A ground steel piston, 2.5 mm in diameter, slides up to 16 mm in each channel of an air-displacement pipette and must be sealed where it enters the chamber, against slight pressure and slight suction. The seat is a gland 5.1 mm across and 1.2 mm high, shut above by a plug with a 2.66 mm bore; below the gland's floor the cylinder leaves a recess 4.3 to 4.4 mm across and 1.9 mm deep. Eight seals work together against a spring that lifts the pistons with only 4.8 N, so drag should be near 0.1 N each when greased; they meet sample vapour and ethanol, are autoclaved in place at 121 °C, and 40,000 are needed a year.

Low drag rules out squeezing a solid ring between piston and gland. This seal has two parts instead: a heel that is tight in the gland and a thin skirt that seals on the piston.

The heel is 5.3 mm across and 1.25 mm high, so the gland grips it by 0.1 mm a side and the plug by 0.05 mm. Its bore is 3.2 mm at the bottom and 3.6 mm at the top, which leaves the squeezed rubber room to bulge. With a bore of 2.7 to 3.2 mm the heel would hold 19.0 mm³ of rubber, and the gland has only 18.6 mm³ of room round the piston, so the heel would press on the piston and take the drag above 0.1 N. With the wider bore it holds 16.2 mm³, fills 87% of the room and stays about 0.1 mm clear of the piston. The price is a skirt whose root is 0.56 mm thick instead of 0.8 mm, so the lip hugs a little less.

The skirt hangs 1.7 mm into the recess, facing the chamber, so that pressure there presses it onto the piston. At its end the lip is 2.3 mm across, 0.1 mm a side under the piston, and 0.8 mm thick. With 0.2 mm free outside it, the lip can stretch without being pinched. I estimate that it hugs the piston with a little under 0.7 N in rubber of 60 Shore A, still to be tested.

FKM stands ethanol and, in a steam-resistant grade, the autoclave. One core forms the whole bore, which keeps the parting line off the lip.

CAD program (FreeCAD, mm):

```python
"""Piston seal. A heel that is tight in the gland but clear of the piston, and a free, greased skirt of 60 Shore A whose lip hugs the piston with about 0.7 N"""

import FreeCAD as App
import Part
from FreeCAD import Vector

PISTON_D = 2.5  # ground stainless steel
GLAND_D = 5.1
GLAND_L = 1.2
SKIRT_L = 1.7
LIP_T = 0.8
LIP_PRESS = 0.1


def revolved(*outline):
    """A body of revolution about Z from (radius, z) corners."""
    points = [Vector(r, 0, z) for r, z in outline]
    profile = Part.Face(Part.makePolygon(points + points[:1]))
    return profile.revolve(Vector(0, 0, 0), Vector(0, 0, 1), 360)


lip, heel, top = PISTON_D / 2 - LIP_PRESS, GLAND_D / 2 + 0.1, GLAND_L + 0.05

result = revolved((lip, -SKIRT_L), (lip + LIP_T, -SKIRT_L), (2.16, 0), (heel, 0), (heel, top), (1.8, top), (1.6, 0), (1.3, 0.6 - SKIRT_L))
Part.show(result)
```
